Sacks of 25 kg wait on a roller table. Fingers on two facing claws swing in between the rollers and carry each sack from below; this is one finger.

Datum: the claw's pivot axis, 175 mm from the sack's middle.
- Sack: 340 mm wide; its underside is 188 mm below the pivot when the claw is shut.
- Rollers: 50 mm across at 93 mm pitch. The finger may stand 7 mm off the middle of the gap.
- Support: two bars, their faces 23 mm outward of the pivot, 72 and 140 mm below it. One M5 screw comes through each and reaches 6 mm beyond it.
- Load: 72 N, at worst on the tip.
- It rubs on paper sacks and must not tear them.
- 3,000 a year.

One bent bar makes both the upright and the shelf under the sack. S355 flat bar, 15.875 x 7.938 mm, is cut, bent once through a right angle, tumbled to take off the edges that would cut paper, and powder coated.

The gap between rollers is 43 mm. A 15.9 mm finger standing 7 mm off centre still clears them by 6.5 mm.

The upright's inner face is 190 mm from the sack's middle, 20 mm clear of the sack. The shelf reaches 136 mm in from the upright's middle, so about 112 mm of it lies under the sack. The bend's inside radius is 12 mm.

Two M5 threads in the upright take the bars' screws. With 72 N on the tip, stress at the lower thread is 72 x 136 / 114 = 86 MPa. Two screws also keep the finger from turning.

CAD program (build123d, mm):

```python
"""Tine."""

import math
from build123d import *

TINE_W = 15.875
TINE_T = 7.938
TINE_OUT = 19
TINE_TOP = 60
TINE_DOWN = 192
TINE_L = 136
TINE_BEND_R = 16
BAR_DOWN = (72, 140)


def sin(a):
    return math.sin(math.radians(a))


def cos(a):
    return math.cos(math.radians(a))


def rounded(points):
    """A face from corners (x, y) or (x, y, radius)."""
    edges, ends = [], []
    for k, corner in enumerate(points):
        at, r = Vector(*corner[:2]), corner[2] if len(corner) > 2 else 0
        back, on = ((Vector(*points[j][:2]) - at).normalized() for j in (k - 1, (k + 1) % len(points)))
        half = back.get_angle(on) / 2
        ends.append((at + back * r * cos(half) / sin(half), at + on * r * cos(half) / sin(half)))
        edges.append(Edge.make_three_point_arc(ends[k][0], at + (back + on).normalized() * (r / sin(half) - r), ends[k][1]) if r else None)
    path = []
    for k, arc in enumerate(edges):
        path += [arc] * bool(arc) + [Edge.make_line(ends[k][1], ends[(k + 1) % len(ends)][0])]
    face = Face(Wire(path))
    return face if face.normal_at().Z > 0 else -face


def rod(d, start, end, at=(0, 0), plane=Plane.XY):
    return Solid.make_cylinder(d / 2, abs(end - start), plane.shift_origin(plane.from_local_coords((*at, 0))).offset(min(start, end)))


def holes(d, places, start, end, plane=Plane.XY):
    return [rod(d, start, end, at, plane) for at in places]


SUB = Mode.SUBTRACT


def cross_hole(z, turn=0):
    return Plane(origin=(0, 0, z), x_dir=(0, 0, 1), z_dir=(cos(turn), sin(turn), 0))


h = TINE_T / 2
outline = [(TINE_OUT + h, -TINE_TOP), (TINE_OUT - h, -TINE_TOP), (TINE_OUT - h, h - TINE_DOWN, TINE_BEND_R - h), (TINE_OUT - TINE_L, h - TINE_DOWN), (TINE_OUT - TINE_L, -h - TINE_DOWN), (TINE_OUT + h, -h - TINE_DOWN, TINE_BEND_R + h)]
with BuildPart() as tine:
    extrude(rounded(outline), TINE_W / 2, both=True)
    add(holes(5, [(0, down) for down in BAR_DOWN], 0, 2 * TINE_OUT, cross_hole(0)), mode=SUB)

result = tine.part
```
